Background: a 9 g camera on a quadcopter's nose is tilted by hand and must stay where it is put. One of these pieces sits on each side of it, turns with it, and keeps rotor vibration out of the picture.

- Support: an aluminium hoop 4.5 mm thick with a 19 mm bore, edges chamfered 0.4 mm. Its inner face is 1 mm from the camera's side. Two M2 screw holes open into the bore, 60° above and below the line that runs straight aft from the tilt axis; nothing squeezed may sweep over them.
- Camera: two M2 threads, 4.5 mm deep, lying 3 mm ahead of the tilt axis and 3 mm above and below it. The screws are 6 mm long, with heads 4 mm across and 1.6 mm high, and mustn't rub on anything outside.
- The screws must clamp firmly, through metal bushes 3.2 mm across.
- Travel: 38°, from 3° below level to 35° above it.
- Acceleration in flight: up to 75 m/s².
- Quantity: 300 a year.

Damping and friction can come from one piece of silicone, pressed in a two-plate mould. The need is small: 0.009 kg × 75 m/s² is 0.7 N, and even at 13 mm from the axis that is 9 N mm.

A full ring squeezed in the bore would be stiff to turn and sensitive to tolerance. So the plug is 18.9 mm, free in the 19 mm bore, and only three rounded ribs stand out, squeezed by 0.3 mm. I estimate over 100 N mm for the pair, to be tested.

With the camera level, one rib points straight aft and the others lie 120° above and below it; each presses on the bore over 12° to either side. At 35° up, the aft rib presses down to 35 + 12 = 47° below the aft line, and the upper one comes back to 120 - 35 - 12 = 73° above it. The lower one stays beyond 120 - 3 - 12 = 105°. The 2 mm screw holes span 53° to 67°, so every rib misses them.

A 23 mm flange, 1 mm thick, fills the space between hoop and camera. The plug is 4 mm long, inside the hoop's 4.5 mm, and its end tapers for entry. A 2 mm recess hides the screw heads and leaves a 3 mm web, so a 6 mm screw enters the camera by 3 mm. The two 3.2 mm holes take the bushes.

The part in CadQuery (millimetres):

```python
"""Camera damper. Turns with the camera; the ribs of its plug are squeezed in the hoop and keep the tilt."""

import cadquery as cq

CAGE_BORE = 19
CAGE_EDGE = 0.4
CAMERA_SCREW_AHEAD = 3
CAMERA_SCREW_PITCH = 6
DAMPER_FLANGE_D, DAMPER_FLANGE_T, DAMPER_PLUG, DAMPER_RECESS, DAMPER_RIM, DAMPER_PLAY = 23, 1, 4, 2, 1.8, 0.1
DAMPER_RIBS, DAMPER_RIB_R, DAMPER_SQUEEZE = 3, 4, 0.3  # only the ribs are squeezed, and none sweeps over a screw hole in the hoop's bore
BUSH_D = 3.2
SIDES = (1, -1)
CAMERA_SCREWS = [(-CAMERA_SCREW_AHEAD, s * CAMERA_SCREW_PITCH / 2) for s in SIDES]

high, tip = DAMPER_FLANGE_T + DAMPER_PLUG, CAGE_BORE / 2 - CAGE_EDGE
damper = (
    cq.Workplane("XY")
    .circle(DAMPER_FLANGE_D / 2)
    .extrude(DAMPER_FLANGE_T)
    .circle((CAGE_BORE - DAMPER_PLAY) / 2)
    .extrude(high)
    .polarArray(CAGE_BORE / 2 + DAMPER_SQUEEZE - DAMPER_RIB_R, 0, 360, DAMPER_RIBS)
    .circle(DAMPER_RIB_R)
    .extrude(high)
    .intersect(cq.Workplane(obj=cq.Solid.makeCone(tip + high, tip, high)))  # lead-in
)
damper = (
    damper.faces(">Z")
    .workplane(origin=(0, 0, high))
    .circle(CAGE_BORE / 2 - DAMPER_RIM)
    .cutBlind(-DAMPER_RECESS)
    .pushPoints(CAMERA_SCREWS)
    .hole(BUSH_D)
)

result = damper
```
